We need the ring that passes the axle nut's clamp force from a wheel fork into the wheel bearing. Datum: the outer face of the bearing, measuring outward along the axle.

The ring sits on a fixed 12 h6 journal that ends at 4.0 mm. It starts on the inner ring of a 6001 bearing, 12 bore and 17.1 outside. The fork leg's inner face lies at 4.5 mm once clamped; the leg is aluminium 6061-T6, 25 mm wide, with an 8.1 mm slot open to one side for the axle. Round the ring turns the wheel cover, whose 17 mm bore ends at 2.5 mm.

The nut clamps with up to 8 kN. Grit should be kept from the bearing, and the ring must stay on the axle when the wheel is out of its fork. 160 a year.

Steel inner ring on one side, soft slotted aluminium on the other: the two ends need different areas, so the ring gets a flange.

The neck is 16 mm in diameter, which keeps it on the inner ring and leaves a narrow 0.5 mm gap to the turning cover against grit. At the bearing end the contact is 77 mm², so 8 kN gives 104 MPa. The 20 mm flange spreads the same force over about 167 mm² of slotted leg, 48 MPa; the bare neck would press with about 113.

The neck is 3 mm long, so the flange clears the cover by 0.5 mm. The flange takes the remaining 1.5 mm.

The bore is 11.98 mm, a light press that keeps the ring on the journal, with a 0.3 mm chamfer to start it. I turn it from 42CrMo4 bar, neck, flange and bore in one chucking so that they run true, then face the flange to length and blacken it.

The model, in OpenSCAD:

```openscad
// Axle spacer. It stands on a bearing's inner ring, and the fork's leg bears on its flange.

$fn = 96;

SPACER_D = 16;
SPACER_L = 4.5;
SPACER_FLANGE = 1.5;
SPACER_BORE = 11.98;  // a light press on the journal
SEAT_CHAMFER = 0.3;
WASHER_D = 20;  // the flange, as wide as the washer under the axle nut

neck = SPACER_L - SPACER_FLANGE;

rotate_extrude()
    polygon([
        [SPACER_BORE / 2 + SEAT_CHAMFER, 0],
        [SPACER_D / 2, 0],
        [SPACER_D / 2, neck],
        [WASHER_D / 2, neck],
        [WASHER_D / 2, SPACER_L],
        [SPACER_BORE / 2, SPACER_L],
        [SPACER_BORE / 2, SEAT_CHAMFER]
    ]);
```
